- Outer body of a swivel near the lower end of a strut. It lets the strut twist by up to 25° while it carries 120 kN of push or pull.
- Datum: its lower end face, z up the strut.
- Two taper roller bearings, 110 × 170 × 38 mm, sit back to back at z 40 to 78 and z 133 to 171, their outer rings' backs facing each other. The outer rings are pressed in.
- A shaft seal, 140 × 170 × 12 mm, closes the upper end, its outer face at z 185.
- The turning shaft's flange, 260 mm across, begins at z 189.
- Below is a base flange 330 mm across, with eight M16 threads on a 292 mm circle and a spigot 169.8 mm across and 5 mm high.
- Indoors. Twelve a year.

Both outer rings need a firm back, and each must go in from its own end. A ring of metal left between the two bores gives both. The bores are 169.94 mm for a press fit, and the land between them is 156 mm. Each ring's back has a 2 mm corner, so it bears on the shoulder only out to 166 mm. That leaves π/4 × (166² − 156²) = 2,530 mm², so 120 kN presses on it with 47 MPa.

I turn the housing from thick S355 tube, which saves boring out a solid bar. It is 185 mm long, so the seal ends flush and 4 mm remain to the turning flange. The same bores take the seal above and centre the base's spigot below.

The body is 250 mm across, with 40 mm of wall to keep the rings round. Its lower flange is 330 mm across and 35 mm thick. Eight 17.5 mm holes take the M16 screws, at 15 kN each. Their heads clear the body by 9 mm.

The part in FreeCAD (millimetres):

```python
"""Swivel housing."""

import math
import FreeCAD as App
import Part
from FreeCAD import Vector

SWIVEL_FLANGE_D, SWIVEL_D, SWIVEL_L, SWIVEL_CIRCLE = 330, 250, 185, 292
STRUT_FLANGE_T = 35
TAPER_D = 170
TAPER_W = 38
TAPER_LOW, TAPER_HIGH = 40, 133  # where the two bearings begin in the housing


def circle_of(d, count, start=0.0):
    return [(d / 2 * math.cos(a), d / 2 * math.sin(a)) for a in (math.radians(start + 360 * k / count) for k in range(count))]


def corners(outline):
    """The (radius, z) points of an outline, with its chamfers."""
    points, out = [Vector(p[0] / 2, 0, p[1]) for p in outline], []
    for k, (given, p) in enumerate(zip(outline, points)):
        neighbours = (points[k - 1], points[(k + 1) % len(points)])
        out += [p + (q - p).normalize() * given[2] for q in neighbours] if len(given) > 2 else [p]
    return out


def turned(outline):
    points = corners(outline)
    section = Part.Face(Part.makePolygon(points + points[:1]))
    return section.revolve(Vector(0, 0, 0), Vector(0, 0, 1), 360)


SWIVEL_SCREWS = circle_of(SWIVEL_CIRCLE, 8, 22.5)
CUP_SEAT_D = TAPER_D - 0.06  # P7
SWIVEL_HOUSING = [(CUP_SEAT_D, 0, 1), (SWIVEL_FLANGE_D, 0, 1), (SWIVEL_FLANGE_D, STRUT_FLANGE_T, 3), (SWIVEL_D, STRUT_FLANGE_T), (SWIVEL_D, SWIVEL_L, 3),
                  (CUP_SEAT_D, SWIVEL_L, 1), (CUP_SEAT_D, TAPER_HIGH), (TAPER_D - 14, TAPER_HIGH), (TAPER_D - 14, TAPER_LOW + TAPER_W), (CUP_SEAT_D, TAPER_LOW + TAPER_W)]
SWIVEL_HOUSING_HOLES = [Part.makeCylinder(17.5 / 2, STRUT_FLANGE_T + 2, Vector(x, y, -1)) for x, y in SWIVEL_SCREWS]

result = turned(SWIVEL_HOUSING).cut(SWIVEL_HOUSING_HOLES)
Part.show(result)
```
